A small motor turns a scanning sensor's head through a round rubber belt. Design the pulley on the motor.

Heights are from the underside of the sensor's base. The motor's plain shaft is 2 mm across and ends at 11.3. The base's top face is at 5.3. Two screw heads, 4 mm across, stand 8.5 mm either side of the shaft and reach 6.9. The belt is 1.5 mm thick and its middle runs at 7.9. On the head, 50 mm away, it runs on a circle of 67.5 mm, measured at the belt's middle.

The head should reach 10 turns a second, with the motor near 4,000 rpm; it runs 5,000 free. The belt pulls less than 0.5 N. One a year, indoors and out, in dust.

Speed fixes the diameter: 600 rpm at the head and about 4,000 at the motor ask for a ratio near 6.7, so the belt's middle runs on 10 mm.

The groove is 1.8 mm wide and its floor is 8.5 mm across. With 12 mm rims the 1.5 mm belt lies fully below the edge. The rims pass the screw heads with 0.5 mm to spare. The pulley is 5 mm long, from 5.6 to 10.6, which leaves 0.3 mm over the base and keeps it within the shaft's end.

A set screw would unbalance so small a pulley. The bore is reamed to 2.03 mm and bonded with retaining compound, ample for a pull under 0.5 N.

Brass turns quickly. Bore and groove are cut in one chucking, so they run true and the belt's pull stays even.

The part in build123d (millimetres):

```python
"""Lidar pulley."""

from build123d import *

BELT_D = 1.5
BELT_Z = 7.9
BELT_SMALL = 10
PULLEY_Z = (5.6, 10.6)
GROOVE_Z = (BELT_Z - 0.9, BELT_Z + 0.9)
ADD = Mode.ADD


def spun(points, mode=ADD, rounds=()):
    """A profile of (radius, z) revolved about z; rounds are (corner, radius)."""
    with BuildSketch(Plane.XZ) as profile:
        Polygon(*points, align=None)
        for corner, r in rounds:
            fillet(profile.vertices().sort_by_distance((*corner, 0))[0], r)
    revolve(profile.sketch, Axis.Z, mode=mode)


PULLEY = [(6, PULLEY_Z[0]), (6, GROOVE_Z[0]), *[((BELT_SMALL - BELT_D) / 2, z) for z in GROOVE_Z], (6, GROOVE_Z[1]), (6, PULLEY_Z[1])]
PULLEY_BORE = 2.03  # bonded on the motor's shaft with retaining compound
outside = PULLEY
bore = PULLEY_BORE

with BuildPart() as piece:
    spun([(bore / 2, outside[0][1]), *outside, (bore / 2, outside[-1][1])])

result = piece.part
```
